- Thrust link of a centrifugal clutch, from a swinging weight to the sliding pulley half.
- Datum: knee centre, with the foot centre 42.8 mm away along x.
- Knee: 7.96 mm pin of C10C steel, not hardened, 8.5 mm free between the weight's two halves.
- Foot: 7.96 mm hardened pin between cast lugs 12.4 mm apart at the narrowest, with a 1.6 mm washer each side. At least 1 mm of total side play must remain there.
- With the clutch open, a fixed 7.96 mm pin crosses the link's plane at x = 13.7, y = 6.7 mm. It must not be touched.
- Load: 1.5 kN in compression. The ends swing up to 78° at each shift.
- No grease; dust.
- 60,000 a year, three per clutch.

A flat shape with two eyes and a curved back, needed 60,000 times a year, suits pressing and sintering: the die gives the outline and only the eyes are reamed. The steel is oiled against rust.

The link is 8 mm thick, which leaves 0.5 mm of play at the knee and 1.2 mm between the lugs. Each eye is bored 10 mm for a PTFE-lined bush, since there is no grease. The load on it is 1,500 / (8 × 8) = 23 MPa. The ends are 15 mm wide, so 2.5 mm of steel surrounds each bush. In dust, such a bush needs a hardened pin; the knee's is soft and will wear. That pin must change to C45 steel, induction-hardened only on the 8.5 mm where the link turns, so that its ends can still be riveted to the weight.

A straight bar that wide would run into the fixed pin. An 8 mm radius hollow in its back passes the pin with 1 mm to spare and leaves 9.2 mm of depth. The load runs 2.9 mm off that section's middle; compression and bending add up to about 58 MPa.

The part in FreeCAD (millimetres):

```python
"""Link."""

import FreeCAD as App
import Part
from FreeCAD import Vector

PIVOT, KNEE, FOOT = Vector(47, 115, 0), Vector(32, 118, 0), Vector(66, 92, 0)
PIN_D = 8
COLLAR_D = 10
LINK_L, LINK_W, LINK_T, LINK_HOLLOW = (FOOT - KNEE).Length, 15, 8, 8  # the hollow in its back clears the fixed pin

# The knee's eye lies on the origin and the foot's on +x.
along = (FOOT - KNEE).normalize()
pivot = Vector(along.dot(PIVOT - KNEE), along.cross(PIVOT - KNEE).z, 0)

hollow = Part.makeCylinder(
    LINK_HOLLOW, 2 * LINK_T, Vector(pivot.x, pivot.y - PIN_D / 2 - 1 + LINK_HOLLOW, -LINK_T)
)

r, z = LINK_W / 2, -LINK_T / 2
outline = Part.Wire([
    Part.LineSegment(Vector(0, -r, z), Vector(LINK_L, -r, z)).toShape(),
    Part.Arc(Vector(LINK_L, -r, z), Vector(LINK_L + r, 0, z), Vector(LINK_L, r, z)).toShape(),
    Part.LineSegment(Vector(LINK_L, r, z), Vector(0, r, z)).toShape(),
    Part.Arc(Vector(0, r, z), Vector(-r, 0, z), Vector(0, -r, z)).toShape(),
])
link = Part.Face(outline).extrude(Vector(0, 0, LINK_T)).cut(hollow)

corners = [
    e for e in link.Edges
    if e.BoundBox.ZLength > LINK_T / 2 and 1 < e.CenterOfMass.x < LINK_L - 1
]
link = link.makeFillet(3, corners)

for x in (0, LINK_L):
    link = link.cut(Part.makeCylinder(COLLAR_D / 2, 2 * LINK_T, Vector(x, 0, -LINK_T)))

result = link
Part.show(result)
```
